This toothed piece swings a forklift's drive unit 90° each way beneath the frame and passes on the truck's rear weight: 6.1 kN upwards, 310 N m about the steering axis and 1.1 kN m of tilt. Measured from that axis and the gearcase's flat top, with x to the right and y to the front, the gearcase has M10 threads at (61, ±28), (61, ±78), (−18, ±88) and (−44, ±88) mm and 8 mm dowels at (61, ±53); a bearing ring of 80 mm bore and 123.6 mm outside sits 29 mm up, with ten M5 screws on a 97 mm circle; and from a frame plate 49 mm up, 10 mm stop pegs hang down 20 mm at a radius of 105 mm, 101° either side of the front. Two 20-tooth pinions of module 2.5 mesh at 145 mm, three 9 mm motor cables rise through the middle, and 100 are needed a year.

A centre distance of 145 mm with 20-tooth pinions fixes 96 teeth. The load is high but slow: 310 N m at a radius of 120 mm is 2.6 kN, and over a 25 mm face 2,600 / (25 × 2.5 × 0.45) is about 92 MPa. Tempered 42CrMo4 carries that unhardened, so the gear is turned, hobbed and drilled with no distortion to grind out.

A boss 113 mm across rises 4 mm above the teeth to the bearing ring, and a 79.96 mm spigot centres the ring. Ten M5 threads hold it. A 68 mm bore leaves the cables room to twist.

The eight M10 holes are counterbored 11 mm deep, so the heads lie below the top face and pass under the frame's pegs. One dowel hole is round and the other a slot that points at it. A 9.98 mm hole at the front, 105 mm out, takes a pressed peg that meets the frame's pegs just past 90°.

The model, in CadQuery:

```python
"""Steering gear."""

import math
import cadquery as cq

PITCH = {3: 0.5, 4: 0.7, 5: 0.8, 6: 1.0, 8: 1.25, 10: 1.5, 12: 1.75, 16: 2.0}
CLEAR = {3: 3.4, 4: 4.5, 5: 5.5, 6: 6.6, 8: 9, 10: 11, 12: 13.5, 16: 17.5}
LEAD_IN, PIN_GRIP = 0.5, 0.02  # holes for hardened m6 pins are reamed so much under size
DOWEL_D = 8
BACKLASH = 0.15
CASE_X = 46
CASE_T = 30
CASE_R = 98
CASE_TOP = 395
CASE_SCREWS, CASE_DOWELS = (-78, -28, 28, 78), (-53, 53)
CASE_GUSSET_T = 20
GUSSET_SCREWS = (-18, -44)
STEER_MODULE = 2.5
STEER_TEETH = 96
STEER_W = 25
SLEW_Z = 424
SLEW_INNER = 97
PEG_R = 105
PEG_HOLE = 10 - PIN_GRIP


def sin(degrees):
    return math.sin(math.radians(degrees))


def cos(degrees):
    return math.cos(math.radians(degrees))


def at_height(z):
    return cq.Workplane("XY", origin=(0, 0, z))


def toothed(module, teeth):
    """A spur gear's outline: 20 deg involute flanks with rounded roots, one tooth on +x."""
    pitch = module * teeth / 2
    base, tip, root, round_r = pitch * cos(20), pitch + module, pitch - 1.25 * module, 0.3 * module

    def involute(r):
        roll = math.acos(min(base / r, 1))
        return math.degrees(math.tan(roll) - roll)

    def half_tooth(r):
        return 90 / teeth - math.degrees(BACKLASH / 2 / pitch) + involute(pitch) - involute(r)

    def spot(r, angle):
        return r * cos(angle), r * sin(angle)

    start = max(base, root + round_r)
    radii = [start + (tip - start) * k / 4 for k in range(5)]
    foot = half_tooth(start) + math.degrees(round_r / root)
    profile = cq.Workplane("XY").moveTo(*spot(root, -foot))
    for middle in (360 * k / teeth for k in range(teeth)):
        rising = [spot(r, middle - half_tooth(r)) for r in radii]
        falling = [spot(r, middle + half_tooth(r)) for r in reversed(radii)]
        profile = (
            profile.spline(rising, includeCurrent=True)
            .threePointArc(spot(tip, middle), falling[0])
            .spline(falling[1:] + [spot(root, middle + foot)], includeCurrent=True)
            .threePointArc(spot(root, middle + 180 / teeth), spot(root, middle + 360 / teeth - foot))
        )
    return profile.close()


CASE_SCREW_SPOTS = [(CASE_X + CASE_T / 2, y) for y in CASE_SCREWS] + [(x, side * (CASE_R - CASE_GUSSET_T / 2)) for side in (-1, 1) for x in GUSSET_SCREWS]
CASE_DOWEL_SPOTS = [(CASE_X + CASE_T / 2, y) for y in CASE_DOWELS]
SLEW_SEAT, CASE_SINK, SLEW_THREAD, PEG_DEPTH = SLEW_Z - CASE_TOP, (18, 11), 11, 20

# the inner ring's seat and spigot
spigot = (
    at_height(STEER_W)
    .circle(113 / 2)
    .extrude(SLEW_SEAT - STEER_W)
    .edges(">Z")
    .chamfer(0.5)
    .copyWorkplane(at_height(SLEW_SEAT))
    .circle(79.96 / 2)
    .extrude(5)
    .edges(">Z")
    .chamfer(0.8)
)

gear = toothed(STEER_MODULE, STEER_TEETH).extrude(STEER_W).union(spigot)

# the motor's cables rise through it
gear = (
    gear.copyWorkplane(at_height(SLEW_SEAT + 5))
    .hole(68)
    .edges("%CIRCLE")
    .filter(lambda e: abs(e.radius() - 68 / 2) < 1e-4)
    .chamfer(LEAD_IN)
)

gear = (
    gear.copyWorkplane(at_height(STEER_W))
    .pushPoints(CASE_SCREW_SPOTS)
    .cboreHole(CLEAR[10], *CASE_SINK)
    # blind threads, with the core hole three pitches deeper
    .copyWorkplane(at_height(SLEW_SEAT))
    .polarArray(SLEW_INNER / 2, 0, 360, 10)
    .cboreHole(5 - PITCH[5], 5, SLEW_THREAD, SLEW_THREAD + 3 * PITCH[5])
    .copyWorkplane(at_height(STEER_W))
    .pushPoints([(0, PEG_R)])
    .hole(PEG_HOLE, PEG_DEPTH)
    .copyWorkplane(at_height(STEER_W))
    .pushPoints(CASE_DOWEL_SPOTS[:1])
    .hole(DOWEL_D)
)

# the second dowel only clocks the gear: its slot points at the first
dowel_slot = (
    cq.Workplane("XY")
    .pushPoints(CASE_DOWEL_SPOTS[1:])
    .slot2D(DOWEL_D + 2, DOWEL_D + 0.04, 90)
    .extrude(STEER_W)
)

result = gear.cut(dowel_slot)
```
